- Closes the battery space in the middle of a robot's wheel. It stands still while the rim turns round it.
- Datum: the wheel's axle and the flat end of the fixed sleeve (z = 0, outward).
- Sleeve: 67.5 mm outside diameter; M2 threads at x ±28, y 0.
- Battery: 46 × 32 mm, its end at z −0.5, 100 g. A foam pad of 40 × 28 × 3 mm, glued into the lid, presses on it and should be squeezed by 1 mm.
- Turning rim: 73 mm bore, reaching out to z 1.5.
- Nothing may stand beyond z 4, since this is the robot's side and brushes along walls.
- It comes off for every battery change.
- 18 a year.

This is a printed ABS disc, 71 mm across, made on its outer face. That leaves 1 mm all round to the turning rim.

The pad decides the inside. It must be squeezed from 3 mm to 2 mm, and the battery ends 0.5 mm below the sleeve. A recess 1.5 mm deep and 47 × 33 mm wide gives exactly that gap. The disc is 3.5 mm thick, so 2 mm remains over the recess.

A skirt 2.5 mm deep and 1.6 mm thick slips over the sleeve with 0.15 mm play on each side. It centres the lid, so the two M2 screws only have to hold it on. Their heads sink 2 mm, flush with the outer face, and nothing catches on a wall. The disc is printed on that face, so the floor of each counterbore, a ledge 1 mm wide round the screw hole, would be laid over air. Two 0.2 mm bridging layers, first a slot and then a square, carry it across the counterbore, and 1.1 mm of its 1.5 mm thickness stays whole. Two screws also keep a battery change short. A 2 mm vent goes through above the axle.

The part in build123d (millimetres):

```python
"""Battery lid. Two screws hold it, so the pack comes out while the wheel stays on.

z runs outward along the axle from the robot's centre plane, so the brief's z = 0 is at 71.5 here; y points up.
"""

import math
from build123d import *

HALF_WIDTH = 75
PLAY = 0.3  # chamfer inside the skirt's mouth
SLIP = 0.15  # on each side of a printed spigot
LEAD = 0.5  # chamfer of the outer edge, and the recess's margin round the battery
LAYER = 0.2  # of the printed pieces
CLEAR = {2: 2.4, 2.2: 2.6, 2.5: 2.9, 2.9: 3.4, 3: 3.4}  # clearance holes
HEAD_ROOM = {2: 4.4, 2.2: 4.8, 2.5: 5.1, 2.9: 6.2, 3: 6.2}  # counterbores
BEARING_IN = 31.75
RACE = 2
PACK = (46, 32, 37)
LID_R, LID_VENT = 35.5, (15, 2)  # the vent: height above the axle, and diameter
LID_T = 3.5
LID_FLOOR = 2
SKIRT_L = 2.5
LID_SCREW_R = 28
DOWN = (Align.CENTER, Align.CENTER, Align.MAX)
CUT = Mode.SUBTRACT
Z = Vector(0, 0, 1)
SIDES = (-1, 1)


def block(xs, ys, zs, mode=Mode.ADD):
    """A box between two values of each coordinate."""
    with Locations((sum(xs) / 2, sum(ys) / 2, sum(zs) / 2)):
        Box(abs(xs[1] - xs[0]), abs(ys[1] - ys[0]), abs(zs[1] - zs[0]), mode=mode)


def about(half, centre=0):
    return centre - half, centre + half


def holes(points, out, d, depth, lead=0):
    """Holes that enter a face which looks along out, with a lead-in."""
    with Locations(*[Plane(p, z_dir=out) for p in points]):
        Cylinder(d / 2, depth, align=DOWN, mode=CUT)
        if lead:
            Cone(d / 2, d / 2 + lead, lead, align=DOWN, mode=CUT)


def counterbored(points, out, d, room, sunk, depth, bridged):
    """bridged: a slot and a square, one layer each, let the counterbore's floor print overhead."""
    holes(points, out, d, depth)
    holes(points, out, room, sunk)
    if bridged:
        with Locations(*[Plane(p, z_dir=out).offset(-sunk) for p in points]):
            Box(math.sqrt(room ** 2 - d ** 2) - 0.1, d + 0.1, LAYER, align=DOWN, mode=CUT)
            Box(d + 0.1, d + 0.1, 2 * LAYER, align=DOWN, mode=CUT)


def screw_holes(points, out, size, sunk, depth, bridged=False):
    """Clearance holes with a counterbore for the head."""
    counterbored(points, out, CLEAR[size], HEAD_ROOM[size], sunk, depth, bridged)


def outline(points, plane=Plane.XY):
    return plane * Face(Wire.make_polygon(points))


def turned(points, mode=Mode.ADD):
    """An outline in radius and z, revolved."""
    revolve(outline(points, Plane.XZ), Axis.Z, mode=mode)


def at_z(points, z):
    return [(x, y, z) for x, y in points]


LID_SCREWS = [(s * LID_SCREW_R, 0) for s in SIDES]
SLEEVE_R = BEARING_IN + RACE

bore, under = SLEEVE_R + SLIP, HALF_WIDTH - LID_T
rim = under - SKIRT_L
with BuildPart() as lid:
    turned([(0, under), (bore, under), (bore, rim + PLAY), (bore + PLAY, rim), (LID_R, rim),
            (LID_R, HALF_WIDTH - LEAD), (LID_R - LEAD, HALF_WIDTH), (0, HALF_WIDTH)])
    block(about(PACK[0] / 2 + LEAD), about(PACK[1] / 2 + LEAD), (under, HALF_WIDTH - LID_FLOOR), CUT)  # room for the pad
    screw_holes(at_z(LID_SCREWS, HALF_WIDTH), Z, 2, LID_FLOOR, LID_T, True)  # bridged, as the outer face lies on the printer's bed
    holes([(0, LID_VENT[0], HALF_WIDTH)], Z, LID_VENT[1], LID_FLOOR)

result = lid.part
```
